Body section round the gears of a four-spindle drilling head. Datum: its joint with the gear case; z toward the drills, angles from x.

- Gear case: 120 mm round with 115 mm flats facing x and y; bore 72 mm. Four M5 screws at radius 53, on the diagonals; two 8 mm dowels at radius 48, −29° and 151°.
- Partition: 71 mm disc, front face at z −6. At radius 29: M4 screws at 108°, 288°, −12° and 168°; 4 mm dowels at 138° and 318°. It pulls rearward with 1.6 kN.
- Nose plate: 10 mm thick, front at z 38, screwed from behind by two M4 at radius 48, 61° and 241°.
- Gears inside: 18.2 mm across, 21 mm out at 48° and 228°; 16.1 mm across at (±12, 0) and (0, ±8.5).
- Grease in, cutting fluid out. Light. 120 a year.

The gears form a long cluster at 48°, so the chamber is a slot in that direction, 64 by 38 mm. The farthest gear tip reaches 30.1 mm from the centre and the slot 32 mm. The metal left beside it holds the partition's screws and dowels.

Aluminium 6061 bar is turned for the outside and spigot, then milled. The 71.9 mm spigot enters the gear case by 6 mm and carries an O-ring groove. The partition seats on its end. Feed puts 400 N on each M4 screw; their threads are 10 mm deep.

The nose plate drops into a 10 mm recess with a 1 mm rim round it. A face groove for a 76 × 2 mm O-ring surrounds the chamber. The plate's own screws are sunk 8.5 mm from behind.

The 8 mm dowels press in here and slide in their neighbours. An M6 taper thread in one flat leads grease through a 5 mm hole to the gears.

The part in CadQuery (millimetres):

```python
"""Spindle housing."""

from math import atan2, cos, degrees, hypot, radians, sin, sqrt, tan
import cadquery as cq

EASY = 0.1  # H8/e8 spigots that come apart or share their joint with pins
PRESS = 0.02
EDGE = 0.5  # edge breaks and lead-ins
MOUTH = 0.3  # lead-in of small holes and shaft ends
CLEARANCE = {4: 4.5, 5: 5.5, 6: 6.6}
COUNTERBORE = {4: 8, 5: 9.5, 6: 11}
PITCH = {3: 0.5, 4: 0.7, 5: 0.8, 6: 1}
DOWEL_D = 4
BODY_D, BODY_AF = 120, 115
FLAT_TURN = 45  # from the flats, which face x and y, to the M5 screws on the diagonals
Z_REAR, REAR_H, CASE_H, HOUSING_H = 65, 30, 92, 38
Z_JOINT = Z_REAR + REAR_H
Z_SEAM = Z_JOINT + CASE_H
CASE_BORE = 72
SEAL_GROOVE_D, SEAL_GROOVE_W, CORD = 69, 2.7, 2  # O-ring 69 x 2
GREASE_D = 6
GREASE_TAPPED = 8
Z_NIPPLE, NIPPLE_WAY = 197, 37
LONG_ARM, SHORT_ARM = 12, 8.5
MODULE = 0.7
PINION_TEETH = 24
SPINDLE_TEETH = 21
MESH2 = MODULE * (PINION_TEETH + SPINDLE_TEETH) / 2
NEIGHBOUR = hypot(LONG_ARM, SHORT_ARM)
LAY_OFFSET = sqrt(MESH2**2 - (NEIGHBOUR / 2) ** 2)
LAY_X = LONG_ARM / 2 + LAY_OFFSET * SHORT_ARM / NEIGHBOUR
LAY_Y = SHORT_ARM / 2 + LAY_OFFSET * LONG_ARM / NEIGHBOUR
LAY_ANGLE = degrees(atan2(LAY_Y, LAY_X))
RIM = 1
PLATE_H = 10
RIM_SCREW_R = 53
RIM_DOWEL_D = 8
RIM_DOWEL_R = 48
RIM_DOWEL_ANGLE = -29
PLATE_SCREW_SUNK = 8.5
HOUSING_SPIGOT, CHAMBER_L, CHAMBER_W = 6, 64, 38
FACE_RING_D, FACE_GROOVE_H = 76, 1.5  # O-ring 76 x 2
PARTITION_R = 29
PARTITION_SPREAD = 60


def polar(radius, angle):
    return radius * cos(radians(angle)), radius * sin(radians(angle))


def circle_of(radius, count, first=0):
    return [polar(radius, first + 360 / count * k) for k in range(count)]


RIM_SCREWS = circle_of(RIM_SCREW_R, 4, FLAT_TURN)
RIM_DOWELS = circle_of(RIM_DOWEL_R, 2, RIM_DOWEL_ANGLE)
PLATE_SCREWS = circle_of(RIM_DOWEL_R, 2, RIM_DOWEL_ANGLE + 90)
PARTITION_SCREWS = [*circle_of(PARTITION_R, 2, LAY_ANGLE + PARTITION_SPREAD), *circle_of(PARTITION_R, 2, LAY_ANGLE - PARTITION_SPREAD)]
PARTITION_DOWELS = circle_of(PARTITION_R, 2, LAY_ANGLE + 90)
TAPPED = {3: (8, 10), 4: (10, 12.5), 5: (14, 17)}
DOWEL_HOLE = (10.5, 12)


def turned(points):
    """A round piece, from the (diameter, z) corners of its half section."""
    section = cq.Workplane("XZ").polyline([(d / 2, z) for d, z in points]).close()
    return section.revolve(360, (0, 0), (0, 1))


def drilled(d, depth, core, core_depth, mouth=MOUTH):
    """A blind hole down from z = 0: chamfer, thread or reamed length, and the drill's length and 140 degree point."""
    return turned([
        (0, 0),
        (d + 2 * mouth, 0),
        (d, -mouth),
        (d, -depth),
        (core, -depth),
        (core, -core_depth),
        (0, -core_depth - core / 2 * tan(radians(20))),
    ])


def tapped(d):
    thread, drill = TAPPED[d]
    return drilled(d, thread, d - PITCH[d], drill, 0.1)


def reamed(d, depths):
    return drilled(d, depths[0], round(d) - 0.2, depths[1])


def stepped(*corners):
    """A through hole or seat from its (diameter, z) corners."""
    return turned([(0, corners[0][1]), *corners, (0, corners[-1][1])])


def lead_in(d, z, way, size=MOUTH):
    """The two corners of a hole's chamfered mouth at z, running in along way."""
    return [(d + 2 * size, z), (d, z + way * size)]


def bottom(points, z):
    return [cq.Location((x, y, z), (180, 0, 0)) for x, y in points]


def placed(tool, places):
    """Copies of a tool at points or locations."""
    return cq.Workplane("XY").pushPoints(places).eachpoint(lambda place: tool.val().moved(place))


def start(d, z, size=EDGE):
    """An outside edge, broken, where a diameter begins."""
    return [(d - 2 * size, z), (d, z + size)]


def run_out(d, z, size=EDGE):
    """A bore's chamfered upper mouth."""
    return lead_in(d, z, -1, size)[::-1]


def groove(d, floor, z0, z1):
    return [(d, z0), (floor, z0), (floor, z1), (d, z1)]


def outside_groove(floor, z0, z1):
    ring = cq.Workplane("XY", origin=(0, 0, z0))
    return ring.circle(floor / 2 + 3).circle(floor / 2).extrude(z1 - z0)


HOUSING_OUTSIDE = [*start(CASE_BORE - EASY, -HOUSING_SPIGOT), (CASE_BORE - EASY, 0), *start(BODY_D, 0, MOUTH), (BODY_D, HOUSING_H)]
HOUSING_SEAL_GROOVE = (SEAL_GROOVE_D, -HOUSING_SPIGOT + 1.5, -HOUSING_SPIGOT + 1.5 + SEAL_GROOVE_W)
HOUSING_FLOOR = HOUSING_H - PLATE_H

BASE = cq.Workplane("XY")
SPIGOT_END = cq.Workplane("XY", origin=(0, 0, -HOUSING_SPIGOT))
FLOOR = cq.Workplane("XY", origin=(0, 0, HOUSING_FLOOR))
NIPPLE_AT = cq.Workplane("YZ", origin=(BODY_AF / 2, 0, Z_NIPPLE - Z_SEAM))

plate_recess = (
    cq.Workplane("XY", origin=(0, 0, HOUSING_FLOOR))
    .circle(BODY_D / 2 - RIM)
    .extrude(PLATE_H)
    .intersect(cq.Workplane("XY").box(BODY_AF - 2 * RIM, BODY_AF - 2 * RIM, 2 * HOUSING_H))
)

housing = (
    stepped(*HOUSING_OUTSIDE)
    .cut(outside_groove(*HOUSING_SEAL_GROOVE))
    .intersect(cq.Workplane("XY").box(BODY_AF, BODY_AF, 2 * HOUSING_H))
    .cut(plate_recess)
    .copyWorkplane(SPIGOT_END)
    .slot2D(CHAMBER_L, CHAMBER_W, LAY_ANGLE)
    .cutBlind(HOUSING_SPIGOT + HOUSING_FLOOR)
    .copyWorkplane(FLOOR)
    .circle((FACE_RING_D + CORD + SEAL_GROOVE_W) / 2)
    .circle((FACE_RING_D + CORD - SEAL_GROOVE_W) / 2)
    .cutBlind(-FACE_GROOVE_H)
    .copyWorkplane(BASE)
    .pushPoints(RIM_SCREWS)
    .circle(CLEARANCE[5] / 2)
    .cutBlind(HOUSING_FLOOR)
)

rim_dowel_hole = stepped(*lead_in(RIM_DOWEL_D - PRESS, 0, 1), *run_out(RIM_DOWEL_D - PRESS, HOUSING_FLOOR, MOUTH))
housing = (
    housing.cut(placed(rim_dowel_hole, RIM_DOWELS))
    .copyWorkplane(BASE)
    .pushPoints(PLATE_SCREWS)
    .circle(COUNTERBORE[4] / 2)
    .cutBlind(PLATE_SCREW_SUNK)
    .copyWorkplane(BASE)
    .pushPoints(PLATE_SCREWS)
    .circle(CLEARANCE[4] / 2)
    .cutBlind(HOUSING_FLOOR)
    .copyWorkplane(NIPPLE_AT)
    .circle(GREASE_D / 2)
    .cutBlind(-GREASE_TAPPED)
    .copyWorkplane(NIPPLE_AT)
    .circle((GREASE_D - PITCH[GREASE_D]) / 2)
    .cutBlind(-NIPPLE_WAY)
    .cut(placed(tapped(4), bottom(PARTITION_SCREWS, -HOUSING_SPIGOT)))
    .cut(placed(reamed(DOWEL_D - PRESS, DOWEL_HOLE), bottom(PARTITION_DOWELS, -HOUSING_SPIGOT)))
)

result = housing
```
